A drone's compass stands on a slim mast that students must be able to take off and put back without losing its heading. This part is the mast's fixed base.

- It stands on a 1.6 mm plate. Four M3 x 6 screws come up through the plate on a 15 x 15 mm square.
- The mast ends in a ferrule with an 8.6 mm flange. Under it is a tongue, 2.95 mm wide and 3 mm deep, 0.75 mm off the mast's axis.
- A nut with an M10 x 1 thread draws the flange down on the foot's top, 16.5 mm above the plate.
- Hard landing: 5 N sideways, 160 mm above the plate.
- Low weight. Outdoor use; 1,000 a year.

The part must be light, live outdoors and hold good threads, so it is aluminium 6061, turned from bar, then milled, tapped and anodised black.

The flange is 28 mm across and 4.5 mm thick. An M3 x 6 screw has 4.4 mm left above the plate, so it uses nearly the whole thread and never stands proud. Four notches between the screws take out metal that does no work.

The stub carries the M10 x 1 thread up to 16.5 mm. A relief, 8.6 mm across, gives the thread somewhere to end. There the stub carries the mast without the nut's help: 5 N at about 155 mm makes 0.78 N m, or 12 MPa.

Across the top runs a slot, 3 mm wide and 3.5 mm deep, 0.75 mm off centre. The tongue fits it one way round only, and has 0.5 mm below it, so the flange lands on the stub's face.

The part in FreeCAD (millimetres):

```python
"""Mast foot."""

import FreeCAD as App
import Part
from FreeCAD import Vector

MAST_FOOT_D, MAST_FOOT_T, MAST_NOTCH, MAST_SCREW = 28, 4.5, (7.5, 8), 7.5
MAST_THREAD, MAST_STUB_TOP, MAST_RELIEF = (10, 1), 16.5, (8.6, 2)
MAST_SLOT_X = 0.75
MAST_SLOT = (3, 3.5)


def half_section(points):
    """(radius, z) points of a round piece."""
    corners = [Vector(r, 0, z) for r, z in points]
    return Part.Face(Part.makePolygon([*corners, corners[0]]))


def slot_overall(length, width, height):
    """A round-ended slot along x, centred on the origin and standing on z = 0."""
    r = width / 2
    x = length / 2 - r
    wire = Part.Wire([
        Part.LineSegment(Vector(-x, -r, 0), Vector(x, -r, 0)).toShape(),
        Part.Arc(Vector(x, -r, 0), Vector(x + r, 0, 0), Vector(x, r, 0)).toShape(),
        Part.LineSegment(Vector(x, r, 0), Vector(-x, r, 0)).toShape(),
        Part.Arc(Vector(-x, r, 0), Vector(-x - r, 0, 0), Vector(-x, -r, 0)).toShape(),
    ])
    return Part.Face(wire).extrude(Vector(0, 0, height))


MAST_FOOT_OUTSIDE = [(MAST_THREAD[0] / 2 - 0.6, MAST_STUB_TOP), (MAST_THREAD[0] / 2, MAST_STUB_TOP - 0.6),
                     (MAST_THREAD[0] / 2, MAST_FOOT_T + MAST_RELIEF[1]), (MAST_RELIEF[0] / 2, MAST_FOOT_T + MAST_RELIEF[1]),
                     (MAST_RELIEF[0] / 2, MAST_FOOT_T), (MAST_FOOT_D / 2, MAST_FOOT_T),
                     (MAST_FOOT_D / 2, 0)]

foot = half_section([(0, 0), (0, MAST_STUB_TOP), *MAST_FOOT_OUTSIDE]).revolve(Vector(0, 0, 0), Vector(0, 0, 1), 360)

foot = foot.cut(Part.makeBox(MAST_SLOT[0], MAST_FOOT_D, MAST_SLOT[1],
                             Vector(MAST_SLOT_X - MAST_SLOT[0] / 2, -MAST_FOOT_D / 2, MAST_STUB_TOP - MAST_SLOT[1])))

notch = slot_overall(MAST_FOOT_D - 2 * MAST_NOTCH[0], MAST_NOTCH[1], MAST_FOOT_T)
notch.translate(Vector(MAST_FOOT_D / 2, 0, 0))
for angle in (0, 90, 180, 270):
    foot = foot.cut(notch.rotated(Vector(0, 0, 0), Vector(0, 0, 1), angle))

for x in (-MAST_SCREW, MAST_SCREW):
    for y in (-MAST_SCREW, MAST_SCREW):
        foot = foot.cut(Part.makeCylinder(3 / 2, MAST_FOOT_T, Vector(x, y, 0)))

result = foot.removeSplitter()
Part.show(result)
```
